The front cover of a mobile robot has an opening for a depth camera. It needs a pane that keeps lint out and hides the camera, yet lets it see.

Heights are from the floor, widths from the centre line:
- The opening is a trapezoid from 65 to 155 high, 184 wide at its top and 72 at its bottom.
- The cover is 3 mm thick. Its outside is curved to a radius of 380 in plan and leans back by 3 degrees. From a height of about 147 it also rounds over towards the top.
- The outside of the cover must stay smooth, with no fasteners in view.
- Behind the cover, a glued-in strip reaches up to 58, and mounting bosses begin 142 to each side. The camera's front is about 30 mm behind the pane.

There is no load but a 50 N push by hand. 150 panes a year.

A pane behind the opening leaves the outside clean, so it is bonded to the back of the cover. It must follow the cover there. Up to a height of about 147 a flat sheet could be bent to fit, but above that the cover curves both ways, so the pane is vacuum formed.

Smoked acrylic hides the camera; how much of the camera's own light it costs must be tested. The pane is 1.9 mm thick and is shaped to leave a 0.1 mm glue line.

Its outline is a plain rectangle as seen from the front, 190 by 102 mm, which is simpler to trim than the trapezoid. It overlaps the opening by 6 mm above and below, and by 3 mm at the upper corners; beside the slanting edges there is far more glue area. The lower edge lies at 59, just above the glued strip. The bosses at the sides stay well clear.

The part in build123d (millimetres):

```python
"""Nose window."""

import math
from build123d import *

AXLE_X = 250
WHEEL_R = 76
COVER_WALL = 3
FORM_DRAFT = 3
COVER_FOOT = 23
SECTION_PITCH = 10
NOSE_X, NOSE_R, CROWN, CROWN_YS, COVER_BACK = 394, 380, 12, (30, 200), 179  # the crown falls away between these y
FENDER_R = 87
FENDER_ROUND = (72, 85)
NOSE_SHOULDER = ((52, 24), ((0.35, 90, 190), (0.65, 160, 210)))
FLANGE_SHOULDER = ((18, 18), ((1, 170, 210),))  # at the back of the cover
NOSE_SKIN = (NOSE_SHOULDER, 8)
DRAFT = 1
WINDOW_TOP = 155
WINDOW_BOTTOM = 65
WINDOW_TOP_W = 184
WINDOW_T = 1.9
WINDOW_LAP = 6
GLUE_LINE = 0.1


def rise_of(run, angle=DRAFT):
    return run * math.tan(math.radians(angle))


def ease(y, start, end):
    """Rises smoothly from 0 to 1 between two distances from the middle."""
    return (1 - math.cos(math.pi * min(max((abs(y) - start) / (end - start), 0), 1))) / 2


def bow_x(y):
    return NOSE_X - NOSE_R + math.sqrt(NOSE_R**2 - y**2)


def cover_top(y):
    return WHEEL_R + FENDER_R + CROWN * (1 - ease(y, *CROWN_YS))


def shoulder_at(y, middle, steps):
    share = sum(part * ease(y, *span) for part, *span in steps)
    return [a + (b - a) * share for a, b in zip(middle, FENDER_ROUND)]


def front_wall(y, shoulder, blend):
    """Its x, and its shoulder's run and drop."""
    ahead = bow_x(y) - AXLE_X - FENDER_R
    return Vector(-AXLE_X - FENDER_R - max(ahead, 0) - max(blend - abs(ahead), 0) ** 2 / 4 / blend, *shoulder_at(y, *shoulder))


def back_wall(y):
    (_, *span), = FLANGE_SHOULDER[1]
    return Vector((COVER_BACK - AXLE_X + FENDER_R) * ease(y, *span) - COVER_BACK, *shoulder_at(y, *FLANGE_SHOULDER))


def cover_section(y, skin, inset):
    """Two leaning walls, each with an elliptic shoulder into the top. Where the skin runs aslant, the section cuts more of its thickness."""
    top, ends = cover_top(y) - inset, []
    with BuildSketch(Plane.XZ.offset(-y)) as cut:
        with BuildLine():
            for wall, inward in ((lambda at: front_wall(at, *skin), 1), (back_wall, -1)):
                (x, run, drop), slope = wall(y), wall(y + 0.5) - wall(y - 0.5)
                across_wall = inset * math.hypot(1, 0.8 * slope.X)
                across_round = inset * math.hypot(1, 0.7 * inward * slope.X + 0.2 * (slope.Y + slope.Z))
                less = (0.7 * (across_wall + inset) - across_round) / 0.4  # the inner shoulder is so much tighter
                foot, knee, corner = (Vector(x + inward * (across_wall + rise_of(z - WHEEL_R, FORM_DRAFT)), z) for z in (COVER_FOOT, top - drop + less, top))
                crest = corner + (inward * (run - less), 0)
                Line(foot, knee)
                Bezier(knee, knee + (corner - knee) * 0.55, crest + (corner - crest) * 0.55, crest)
                ends.append((foot, crest))
            for front, back in zip(*ends):
                Line(front, back)
        make_face()
    return cut.sketch


def cover_loft(skin, inset, reach):
    count = math.ceil(reach / SECTION_PITCH)
    sections = [cover_section(k * SECTION_PITCH, skin, inset) for k in range(-count, count + 1)]
    with BuildPart() as body:
        loft(sections)
    return body.part


def window_bed(skin, depth):
    return cover_loft(skin, COVER_WALL + GLUE_LINE + depth, WINDOW_TOP_W / 2 + 3 * WINDOW_LAP)


skin = NOSE_SKIN

with BuildPart() as pane:
    with Locations((-NOSE_X, 0, (WINDOW_TOP + WINDOW_BOTTOM) / 2)):
        Box(AXLE_X, WINDOW_TOP_W + WINDOW_LAP, WINDOW_TOP - WINDOW_BOTTOM + 2 * WINDOW_LAP)
    add(window_bed(skin, 0), mode=Mode.INTERSECT)
    add(window_bed(skin, WINDOW_T), mode=Mode.SUBTRACT)

result = pane.part
```
